Dirty water passes from a duct in a pool robot's chassis up into a lift-out filter, and must not slip past the joint into the clean side, which lies up to 0.1 bar lower when the filter is choked. Taking y from the duct's inner edge, the mouth is 230 long and 19.5 wide, with a key beside it up to y 22; the duct's wall, on which the seal lies, is 3 wide on the inner side and at the ends, and runs into a broad shelf on the outer side; the filter's open underside is 232 long, from y -0.25 to 34.5, and its rim there is only 2 wide on the inner side. The filter hangs from above and stops 2.1 over the chassis, give or take the mouldings' scatter. A hinged lid keeps it down, but the lid's catch lets go at a pull of about 10 N, which is 16 N at the filter, as that bears on the lid nearer the hinge. It is taken out after most runs, in chlorinated water; 20,000 seals a year.

The gap is set by two large mouldings and will vary, so the seal must be soft and give way a good deal. Closed-cell EPDM sponge does this, stands chlorine and doesn't soak.

It is 3 mm thick and is squeezed to 2.1, by 30%. If the gap grows by half a millimetre, it still touches.

Squeezed so far, the sponge pushes the filter up. About 1,600 mm² of it lies between the two faces, and a soft grade, at 35 kPa, pushes with 56 N; the lid gives way at 16 N and would spring open. So the filter needs a hold of its own, and the chassis' designer is asked for two turn-buttons, one over each end of the rim that it hangs by, which together hold 150 N. That covers a gap half a millimetre smaller, where the sponge is squeezed by 47% and pushes about twice as hard, with some 110 N. A stronger catch on the lid wouldn't do, as the filter bears on the lid's window, 2 mm of polycarbonate screwed down only near its corners, which would bow and let it rise. The latches of the filter's cover take up the middle of each end, so the buttons bear on the rim 19 to the side of it, at diagonally opposite corners, which keeps the filter from tipping. Under each, a slope that rises by 1.5 draws the filter down on the sponge as the button is turned. The gasket can't be used without them. The sponge must take no more than 35 kPa at 30%.

The frame is 4 wide all round, 238 x 42.5 outside. Its hole of 230 x 34.5 follows the filter's underside and not the narrower duct, so the key stands free inside it. On the inner side the filter's 2 mm rim falls within the frame's width, with some to spare for misplacing. There and at the ends the frame overhangs the duct's 3 mm wall by 1, but the sponge is still pressed on the wall: the inner rim ends 2.25 from the mouth, and at the ends the filter's floor begins 1 from it and covers the wall's other 2.

A flat frame of one thickness is cut from sheet on a steel-rule die, which costs little and needs no mould. It is glued to the chassis, so that it stays there when the filter is lifted out.

The model, in CadQuery:

```python
"""Intake gasket. Closed-cell sponge round the top of an intake duct, under the filter basket.
z runs up from the chassis. y starts at the basket's middle, 30.5 outward from the duct's inner edge."""

import cadquery as cq

INTAKE_L = 230
INTAKE_TOP = (88.5, 108)
GASKET_W = 4
GASKET_T = 3
BASKET_Y = 119
THROAT_END = 4

near, far = INTAKE_TOP[0] - BASKET_Y, THROAT_END
middle = cq.Workplane("XY", origin=(0, (near + far) / 2, 0))

opening = (
    middle.rect(INTAKE_L, far - near)
    .extrude(GASKET_T)
    .edges("|Z")
    .fillet(1)
)
result = (
    middle.rect(INTAKE_L + 2 * GASKET_W, far - near + 2 * GASKET_W)
    .extrude(GASKET_T)
    .edges("|Z")
    .fillet(GASKET_W + 1)
    .cut(opening)
)
```
